Each drive wheel of our robot rides up and down on two upright rods, and we need 600 rods a year. Two sealed ball bushes for 12 mm shafts, one on each rod, carry the wheel.

Datum is the upper face of the floor plate. That plate is 8 mm thick; a second one, 4 mm thick, has its underside 180 mm higher. Both have a 9 mm hole on the rod's axis, and they must be held exactly that far apart. Screws can only come from outside the plates.

At peak the wheel pushes forward with 145 N at the floor, 132 mm below the middle of the bushes. Half of that reaches each rod: 73 N and 9.6 Nm. The travel is short and frequent, in a dusty base.

Balls rolling over a short stroke would soon groove a soft shaft, so I use hardened and ground 12 mm shafting as sold for ball bushes, and machine only its ends.

The full diameter is 180 mm long and its shoulders set the plates' distance. A pilot of 8.92 mm at each end centres the rod in the 9 mm hole. It is 3.5 mm long, less than the thinner plate's 4 mm, so the screw clamps the plate against the shoulder and not against the pilot. The rod is 187 mm overall.

Both ends are tapped M6, 18 mm deep. The screws need flanged heads, 13.6 mm across: a plain 10.5 mm button head would overlap the 9 mm hole by only 0.75 mm all round. The edges have 0.5 mm chamfers, which also keep the bush's seals whole when it slides on.

If the whole 9.6 Nm and the 3.3 Nm from the side force met at one section, the stress would be 12,900/170 = 76 MPa, which is low for this steel. The bush sets the diameter, not strength.

CAD program (FreeCAD, mm):

```python
"""Guide rod, upright as fitted. z = 0 is its lower end, 3.5 mm below the floor plate's upper face."""

import math
import FreeCAD as App
import Part
from FreeCAD import Vector

FLOOR_Z = 25
FLOOR_T = 8
COVER_Z = 213
FLOOR_TOP = FLOOR_Z + FLOOR_T
POST_THREAD = 18
ROD_D = 12
PILOT_D = 9
PILOT_L = 3.5
CORE = {3: 2.5, 4: 3.3, 5: 4.2, 6: 5, 8: 6.8}
PITCH = {3: 0.5, 4: 0.7, 5: 0.8, 6: 1, 8: 1.25, 22: 1}


def turned(*profile):
    """A solid of revolution about z from (radius, z) corners."""
    points = [Vector(r, 0, z) for r, z in profile]
    face = Part.Face(Part.makePolygon(points + points[:1]))
    return face.revolve(Vector(0, 0, 0), Vector(0, 0, 1), 360)


def tapped(size, depth):
    """A blind tapped hole that runs down from z = 0, drilled three pitches deeper."""
    core, end = CORE[size] / 2, depth + 3 * PITCH[size]
    return turned((0, 0), (size / 2, 0), (size / 2, -depth), (core, -depth), (core, -end), (0, -end - core * math.tan(math.radians(20))))


EDGE = 0.5
ROD_L = COVER_Z - FLOOR_TOP + 2 * PILOT_L
PILOT_FIT = PILOT_D - 0.08


def make_guide_rod():
    rod = turned(
        (0, 0),
        (PILOT_FIT / 2 - EDGE, 0),
        (PILOT_FIT / 2, EDGE),
        (PILOT_FIT / 2, PILOT_L),
        (ROD_D / 2 - EDGE, PILOT_L),
        (ROD_D / 2, PILOT_L + EDGE),  # 12 g6 shafting, as sold for ball bushes
        (ROD_D / 2, ROD_L - PILOT_L - EDGE),
        (ROD_D / 2 - EDGE, ROD_L - PILOT_L),
        (PILOT_FIT / 2, ROD_L - PILOT_L),
        (PILOT_FIT / 2, ROD_L - EDGE),
        (PILOT_FIT / 2 - EDGE, ROD_L),
        (0, ROD_L),
    )
    hole = tapped(6, POST_THREAD)
    lower = hole.rotated(Vector(0, 0, 0), Vector(1, 0, 0), 180)
    upper = hole.translated(Vector(0, 0, ROD_L))
    return rod.cut(lower).cut(upper)


result = make_guide_rod()
Part.show(result)
```
